Holds the mains inlet and the main switch of a medical cart behind openings in its rear door.

- Datum: the floor plate's top, the cart's centre line, and a panel plane 0.5 mm inside the door.
- C14 inlet: centre 46 mm up; needs a cut-out 27.5 wide and 31.5 high, and two M3 threads 40 mm apart on a level. Its flange is 50 mm wide.
- Rotary switch: centre 100 mm up; hole 22.3 mm with a keyway 3.2 wide, reaching 13 mm above the centre. Its body is 42 mm square and lies behind the panel.
- The floor plate begins 15.5 mm ahead of the panel plane. It has two M5 threads 38 mm ahead of that plane, 22 mm to each side.
- A plug is pushed in with about 60 N.
- Indoors, 200 a year.

One L of 2 mm galvanised sheet does the job: laser cut, with a single bend. The zinc protects the cut parts without painting.

The upright is 70 mm wide, 10 mm more than the inlet's flange on each side. It is 128 mm high, which backs the switch's body to its top at 121 mm. The foot runs 50 mm forward, because the floor plate begins only 15.5 mm ahead and the screws stand at 38 mm. Its two holes are 5.5 mm.

Pushing the plug bends the upright at its foot: 60 N × 44 mm = 2.6 N·m on a section of 70 × 2² / 6 = 47 mm³, or 57 MPa. DX51D has no guaranteed yield strength, but 140 or more is usual.

Two millimetres are too thin for a good M3 thread, so the inlet's holes are 4.2 mm and take clinch nuts. The switch's keyway is cut with its hole and stops the body from turning.

CAD program (FreeCAD, mm):

```python
"""Inlet bracket. Carries the inlet and the main switch.
x runs forward from the cart's middle, z up from the ground: the panel plane is x = -215.5, the floor plate's top z = 222."""

import math
import FreeCAD as App
import Part
from FreeCAD import Vector

BASE_TOP = 210
PAD_H = 2
CAB_L = 436
SHEET_T = 2
FLOOR_Z = BASE_TOP + PAD_H
FLOOR_T = 10
FLOOR_TOP = FLOOR_Z + FLOOR_T
BEND_R = 2
INLET_Z, INLET_BRACKET, INLET_FOOT = 268, (70, 128), 50
SWITCH = {"z": 322, "hole": 22.3, "key": 3.2, "key_end": 13}  # hole and keyway to IEC 60947-5-1
CLEAR = {3: 3.4, 4: 4.5, 5: 5.5, 6: 6.6, 8: 9}
CLINCH_NUTS = {3: (4.2, 6.3, 1.5), 4: (5.4, 7.9, 2)}

XP = Vector(1, 0, 0)
INLET_X = SHEET_T + 0.5 - CAB_L / 2
INLET_FEET = [(INLET_X + INLET_FOOT - 12, way * 22) for way in (-1, 1)]


def folded():
    """The L-shaped sheet, bent with the inside radius BEND_R."""
    y = -INLET_BRACKET[0] / 2
    top = FLOOR_TOP + INLET_BRACKET[1]
    front = INLET_X + INLET_FOOT
    outer_r = BEND_R + SHEET_T
    cx, cz = INLET_X + outer_r, FLOOR_TOP + outer_r
    diagonal = math.sqrt(0.5)

    def point(x, z):
        return Vector(x, y, z)

    def bend(r):
        return [point(cx - r, cz), point(cx - r * diagonal, cz - r * diagonal), point(cx, cz - r)]

    outer, inner = bend(outer_r), bend(BEND_R)
    edges = [
        Part.LineSegment(point(INLET_X, top), outer[0]).toShape(),
        Part.Arc(*outer).toShape(),
        Part.LineSegment(outer[2], point(front, FLOOR_TOP)).toShape(),
        Part.LineSegment(point(front, FLOOR_TOP), point(front, FLOOR_TOP + SHEET_T)).toShape(),
        Part.LineSegment(point(front, FLOOR_TOP + SHEET_T), inner[2]).toShape(),
        Part.Arc(*inner[::-1]).toShape(),
        Part.LineSegment(inner[0], point(INLET_X + SHEET_T, top)).toShape(),
        Part.LineSegment(point(INLET_X + SHEET_T, top), point(INLET_X, top)).toShape(),
    ]
    return Part.Face(Part.Wire(edges)).extrude(Vector(0, INLET_BRACKET[0], 0))


INLET = {"cut": (27.5, 31.5), "screws": 40}  # IEC 60320 C14 with fuse

# cutters run 1 mm past the sheet on both sides
back, through = INLET_X - 1, SHEET_T + 2

w, h = INLET["cut"]
inlet_cut = Part.makeBox(through, w, h, Vector(back, -w / 2, INLET_Z - h / 2))
inlet_cut = inlet_cut.makeFillet(1.5, [e for e in inlet_cut.Edges if e.BoundBox.XLength > through / 2])

switch_hole = Part.makeCylinder(SWITCH["hole"] / 2, through, Vector(back, 0, SWITCH["z"]), XP)
keyway = Part.makeBox(through, SWITCH["key"], SWITCH["key_end"], Vector(back, -SWITCH["key"] / 2, SWITCH["z"]))

foot_holes = [Part.makeCylinder(CLEAR[5] / 2, through, Vector(x, y, FLOOR_TOP - 1)) for x, y in INLET_FEET]
clinch_holes = [Part.makeCylinder(CLINCH_NUTS[3][0] / 2, through, Vector(back, way * INLET["screws"] / 2, INLET_Z), XP)
                for way in (-1, 1)]

bracket = folded()
for cutter in [inlet_cut, switch_hole, keyway, *foot_holes, *clinch_holes]:
    bracket = bracket.cut(cutter)

result = bracket.removeSplitter()
Part.show(result)
```
